- Closes the rear of a robot joint over its electronics, and comes off for service.
- Datum: the point where the joint's axis meets the plane of the housing's rim. The rim is Ø150 seen along the axis and slants by 20°.
- Six Ø7 spot faces, square to the axis, lie with their centres 1.8 mm under the rim, on a 134 mm circle at 30° from the rim's highest point and every 60°. Each has an M3 thread.
- A foam gasket lies on the rim outside these, and needs a gap of 1.45 mm along the axis.
- Inside: a Ø112 board with its top at 12 mm; cables near the axis up to 34 mm; leads at up to 68 mm radius on the rim's high side, and 65 mm elsewhere, that rise to 5 mm and then bend in to the board.
- People lean on it and knock it. IP54.
- 1600 a year.

A domed cover with screw wells, 1600 times a year, pays for an injection mould. PC-ABS takes knocks well.

The dome follows the slanted rim and tops out 38 mm above the datum. With a 2.5 mm wall it clears the highest cable by about 2 mm.

Six feet, Ø6.6, stand on the housing's spot faces. The screws therefore clamp plastic on metal, and the feet set the gasket's gap. Tighten each screw to 0.17 N m: that gives about 280 N, or 11 MPa on a foot. The 1.2 N m usual for a steel M3 would give about 2 kN and 80 MPa, and crush the foot, since PC-ABS yields at about 55 MPa.

Each screw sits in a Ø6.4 well whose floor is 6.5 mm above the spot face. The wells have 1.5 mm walls that run into the dome, and 0.6° of draft. Since the screws lie inside the gasket, each gets a sealing washer.

A bead, 1.2 mm proud and about 2 mm high before it slopes in, thickens the rim where it presses on the foam.

The model, in CadQuery:

```python
"""Large cap. It stands where it lies in its joint: the brief's datum is at z = 143, and the rim rises toward +x."""

import math
import cadquery as cq

D = 150  # barrel
R = D / 2
CENTRE = 87  # of the side port, along the barrel
SEAM = 56  # of the cap, above the centre
# the cap's profile above the centre: x and z on the far side, x and z on the port side
CAP_ROWS = ((-74.3, 48, 74.8, 86), (-71, 64, 74.2, 89.5), (-63, 77, 72, 91.8), (-50, 85.5, 66, 92.8), (-32, 91, 56, 93.6), (-10, 93.8, 38, 94.2), (10, 94.3, 22, 94.3))
CAP_CIRCLE = 134
CAP_ANGLES = (30, 90, 150, 210, 270, 330)
SLANT = 20  # of the cap's seam
GASKET = 1.45
CAP_WALL, CAP_DRAFT, CAP_SECTIONS = 2.5, 0.6, 28
BEAD, BEAD_HEIGHT = 1.2, 3.5  # round the cap's rim
WELL, WELL_WALL, CAP_FLOOR = 6.4, 1.5, 6.5  # for a cap screw's head
CAP_FOOT, CAP_SEAT = 6.6, 7
CLEAR = 3.4


def rim(x):
    """Height of the housing's slanted rim at x."""
    return CENTRE + SEAM + x * math.tan(math.radians(SLANT))


def cap_seats():
    """Where the cap's feet stand, each in a spot face just under the slanted rim."""
    seats = []
    for angle in CAP_ANGLES:
        x = CAP_CIRCLE / 2 * math.cos(math.radians(angle))
        y = CAP_CIRCLE / 2 * math.sin(math.radians(angle))
        seats.append((x, y, round(rim(x - CAP_SEAT / 2) - 0.5, 1)))
    return seats


def oval(a, b, plane, seam=45):
    """An ellipse as two splines, which loft to light faces."""
    halves = []
    for start in (math.radians(seam), math.radians(seam + 180)):
        half = [start + k * math.pi / 10 for k in range(11)]
        points = [plane.toWorldCoords((a * math.sin(t), b * math.cos(t))) for t in half]
        ways = [plane.xDir * (a * math.cos(t)) - plane.yDir * (b * math.sin(t)) for t in (half[0], half[-1])]
        halves.append(cq.Edge.makeSpline(points, tangents=ways, parameters=half, scale=False))
    return cq.Wire.assembleEdges(halves)


def slanted_disc(x0, z0, x1, z1):
    """The section of a cap between two points of its profile: a circle, seen along the axis."""
    chord = cq.Vector(x1 - x0, 0, z1 - z0)
    plane = cq.Plane(((x0 + x1) / 2, 0, (z0 + z1) / 2), xDir=chord, normal=chord.cross(cq.Vector(0, 1, 0)))
    return oval(chord.Length / 2, (x1 - x0) / 2, plane, 100)


def rim_disc(r, lift):
    return slanted_disc(-r, rim(-r) + lift, r, rim(r) + lift)


def between(a, b, t):
    return tuple(p + (q - p) * t for p, q in zip(a, b))


def even(rows, count):
    """So many rows at even steps along a profile."""
    way = [0]
    for a, b in zip(rows, rows[1:]):
        way.append(way[-1] + math.dist(a, b))
    steps = []
    for i in range(count - 1):
        at = way[-1] * i / (count - 1)
        k = max(j for j, w in enumerate(way) if w <= at)
        steps.append(between(rows[k], rows[k + 1], (at - way[k]) / (way[k + 1] - way[k])))
    return [*steps, rows[-1]]


def cap_dome(wall=0):
    """The cap's dome, or with a wall the room under it; both start a little under the rim."""
    rows = [(-R, rim(-R) - 1, R, rim(R) - 1), *((x0, z0 + CENTRE, x1, z1 + CENTRE) for x0, z0, x1, z1 in CAP_ROWS)]
    for _ in range(5):
        rows = [rows[0], *(between(a, b, t) for a, b in zip(rows, rows[1:]) for t in (0.25, 0.75)), rows[-1]]
    narrow = 1 - wall / R
    discs = [slanted_disc(x0 * narrow, z0 - wall, x1 * narrow, z1 - wall) for x0, z0, x1, z1 in even(rows, CAP_SECTIONS)]
    return cq.Workplane(obj=cq.Solid.makeLoft(discs))


# everything above the gasket
slant = math.radians(SLANT)
above = (
    cq.Workplane(cq.Plane((0, 0, rim(0) + GASKET), xDir=(math.cos(slant), 0, math.sin(slant)), normal=(-math.sin(slant), 0, math.cos(slant))))
    .rect(400, 400)
    .extrude(200)
)

bead = cq.Workplane(
    obj=cq.Solid.makeLoft([rim_disc(R + out, lift) for out, lift in ((BEAD, 0), (BEAD, BEAD_HEIGHT), (-1.5, BEAD_HEIGHT + 1.8))], True)
)
cap = bead.union(cap_dome()).intersect(above).cut(cap_dome(CAP_WALL))

# a boss round each screw's well, run into the wall
boss_d = WELL + 2 * WELL_WALL - 0.2
boss = cq.Workplane("XY", origin=(0, 0, -8)).center(8, 0).slot2D(16 + boss_d, boss_d).extrude(0.7 * D, taper=-CAP_DRAFT)
boss_room = cap_dome(CAP_WALL / 2)
for seat, angle in zip(cap_seats(), CAP_ANGLES):
    post = boss.rotate((0, 0, 0), (0, 0, 1), angle).translate(seat)
    cap = cap.union(post.intersect(boss_room).intersect(above))

foot = cq.Workplane(obj=cq.Solid.makeCone(CAP_FOOT / 2, CAP_FOOT / 2 + 0.1, 5))
for seat in cap_seats():
    cap = cap.union(foot.translate(seat))

top, flare = CAP_FLOOR + 0.6 * D, 0.6 * D * math.tan(math.radians(CAP_DRAFT))
well = (
    cq.Workplane("XZ")
    .polyline([(0, -0.5), (CLEAR / 2, -0.5), (CLEAR / 2 + 0.07, CAP_FLOOR), (WELL / 2, CAP_FLOOR), (WELL / 2 + flare, top), (0, top)])
    .close()
    .revolve(360, (0, 0, 0), (0, 1, 0))
)
for seat in cap_seats():
    cap = cap.cut(well.translate(seat))

result = cap
```
